This flat frame joins the four motors, electronics and battery holder of a 71 g camera quadcopter; 8,000 are needed a year. From its centre, motors sit 57.5 mm out on the diagonals, each on four M2 screws on a 9 mm circle in line with the craft's axes, with a 3.2 mm shaft clip turning just below the motor face; M2 studs stand 18.0 mm out ahead, astern, left and right, the first two above a sliding pouch cell; and a 13 x 15 mm, 1.5 W video module is taped on the middle. Four plugs of 5.2 x 2.6 mm, centred 12.9 mm along each diagonal and 5 mm toward the flank, stop 0.1 mm above it, must be free to dip 1 mm and take their leads from below, while a crash puts 33 N upward on one 15.2 mm motor, which should not be the first thing to hit a flat wall. Two 1.3 mm battery leads pass down through the plate about 10 mm left and 10 mm astern of its centre, and the video module's four thin leads dip into it 12 mm astern.

The 33 N at the end of a long arm decides the material. Aluminium 7075-T6, 2 mm thick, with arms 4.5 wide has a section modulus of 3.0 mm³. Where the arm starts to widen, 32 mm from the motor, the stress is 33 x 32 / 3.0 = 352 MPa against a yield near 500. Large hollows lead the arms into the middle. The stress beside the windows there is higher and needs a test.

Each plug gets its own window, so it can dip and its leads can turn up from below. The rear left one also passes the battery leads. Two middle windows save weight, the rear one gives the video leads room to dip, and they leave a 3 mm cross rib under the video module, which takes its heat.

Three lobes round each motor reach past it: the two inner ones 10.0 from its axis, 2.4 beyond the motor, and the outer one 11.4. Two short ones back up the outer screws. The outer lobe is longer because a wall met squarely by the nose lies 45° off the arm. With its centre 8.1 from the motor's axis, like the inner ones, it would reach only 8.1 x cos 45° + 1.9 = 7.63 there, a lead of 0.03 that the 0.1 play of the motor's screws takes away. At 9.5 it reaches 9.5 x cos 45° + 1.9 = 8.62, a lead of 1.0 on a level craft, or 0.9 after that play; more than 7° nose down, the motor's rim, 7.2 above the plate, still meets the wall before the plate does. A 4.5 hole clears the clip. The fore and aft stud holes are countersunk below, so no head stands toward the cell. Everything is cut through or sunk from one side, so a router finishes the plate in one set-up.

The part in CadQuery (millimetres):

```python
"""Frame plate."""

import math
import cadquery as cq

M2_CLEAR = 2.2
M2_SINK = 4.4
PLATE_T = 2.0
ARM_R, ARM_W = 115 / 2, 4.5
STACK = 25.5  # whoop board pattern, M2 on a square of 25.5
STACK_R = STACK / math.sqrt(2)
NOSE_R, FLANK_R, FLANK_NOTCH = 3.3, 2.8, (19.5, 4.7, -2.0)
NOSE_ROOT, FLANK_ROOT = (22.8, 6.2), (25.4, 7.0)  # where each hollow meets the arm, and its radius
PAD_NECK = (7.6, 2.0)
PAD_LOBES = [(8.1, 120, 1.9), (9.8, 80, -4.0), (4.9, 45, 2.4), (8.9, 27, -2.0)]  # distance, angle from the arm, radius
PAD_TIP = (9.5, 1.9)  # distance, radius; it leads the motor even against a wall 45° off the arm
MOTOR_PCD, CLIP_HOLE = 9.0, 4.5  # motor face, 4 x M2 on a circle of 9
PLUG_WINDOW = [(9.1, 3.0, 1.6), (14.0, 3.0, 1.6), (14.0, 11.6, 1.6), (9.1, 10.5, 1.6)]
MID_WINDOW, MID_WINDOW_Y, MID_WINDOW_R = (11.2, 13.6), 8.3, 2.0
ARMS = [(-1, -1), (1, -1), (1, 1), (-1, 1)]  # front right, front left, rear left, rear right
POSTS = [(0, -STACK_R), (0, STACK_R), (-STACK_R, 0), (STACK_R, 0)]


def polar(distance, angle):
    return distance * math.cos(math.radians(angle)), distance * math.sin(math.radians(angle))


def belt(circles):
    """The outline of a band laid anticlockwise round circles (x, y, r); it passes inside those with a negative r."""
    runs = []
    for (x0, y0, r0), (x1, y1, r1) in zip(circles, [*circles[1:], circles[0]]):
        way = math.atan2(y1 - y0, x1 - x0) - math.asin((r1 - r0) / math.hypot(x1 - x0, y1 - y0))
        out = cq.Vector(math.sin(way), -math.cos(way))
        runs.append((cq.Vector(x0, y0) + out * r0, cq.Vector(x1, y1) + out * r1))
    outline = cq.Workplane("XY").moveTo(runs[0][0].x, runs[0][0].y)
    for (_, end), (after, _) in zip(runs, [*runs[1:], runs[0]]):
        outline = outline.lineTo(end.x, end.y).tangentArcPoint(after, relative=False)
    return outline.close()


def on_arm(sx, sy, along, across):
    """x and y of a place on an arm; across counts toward the craft's flank."""
    return sx * (along + across) / math.sqrt(2), sy * (along - across) / math.sqrt(2)


lobes = [(*polar(d, a), r) for d, a, r in PAD_LOBES]
half = [(ARM_R - PAD_NECK[0], ARM_W / 2 + PAD_NECK[1], -PAD_NECK[1]), *[(ARM_R + a, b, r) for a, b, r in lobes]]
arm = [(FLANK_ROOT[0], ARM_W / 2 + FLANK_ROOT[1], -FLANK_ROOT[1]), *half, (ARM_R + PAD_TIP[0], 0, PAD_TIP[1]),
       *[(a, -b, r) for a, b, r in half[::-1]], (NOSE_ROOT[0], -ARM_W / 2 - NOSE_ROOT[1], -NOSE_ROOT[1])]
quarter = [FLANK_NOTCH, *[(*on_arm(1, 1, a, b), r) for a, b, r in arm]]
rear = [(STACK_R, 0, FLANK_R), *quarter, (0, STACK_R, NOSE_R), *[(-x, y, r) for x, y, r in quarter[::-1]]]

plate = belt(rear + [(-x, -y, r) for x, y, r in rear]).extrude(PLATE_T)
for sx, sy in ARMS:
    plate = plate.cut(belt([(sx * x, sy * y, r) for x, y, r in PLUG_WINDOW[::sx * sy]]).extrude(PLATE_T))
for y in (MID_WINDOW_Y, -MID_WINDOW_Y):
    window = cq.Workplane("XY").center(0, y).rect(*MID_WINDOW).extrude(PLATE_T).edges("|Z").fillet(MID_WINDOW_R)
    plate = plate.cut(window)

motors = [on_arm(*way, ARM_R, 0) for way in ARMS]
screws = [polar(MOTOR_PCD / 2, angle) for angle in (0, 90, 180, 270)]
plate = (
    plate.faces("<Z").workplane(origin=(0, 0, 0))
    .pushPoints(POSTS[:2]).cskHole(M2_CLEAR, M2_SINK, 90)  # sunk from below, over the cell
    .pushPoints(POSTS[2:]).hole(M2_CLEAR)
    .pushPoints(motors).hole(CLIP_HOLE)
    .pushPoints([(x + dx, y + dy) for x, y in motors for dx, dy in screws]).hole(M2_CLEAR)
)

result = plate
```
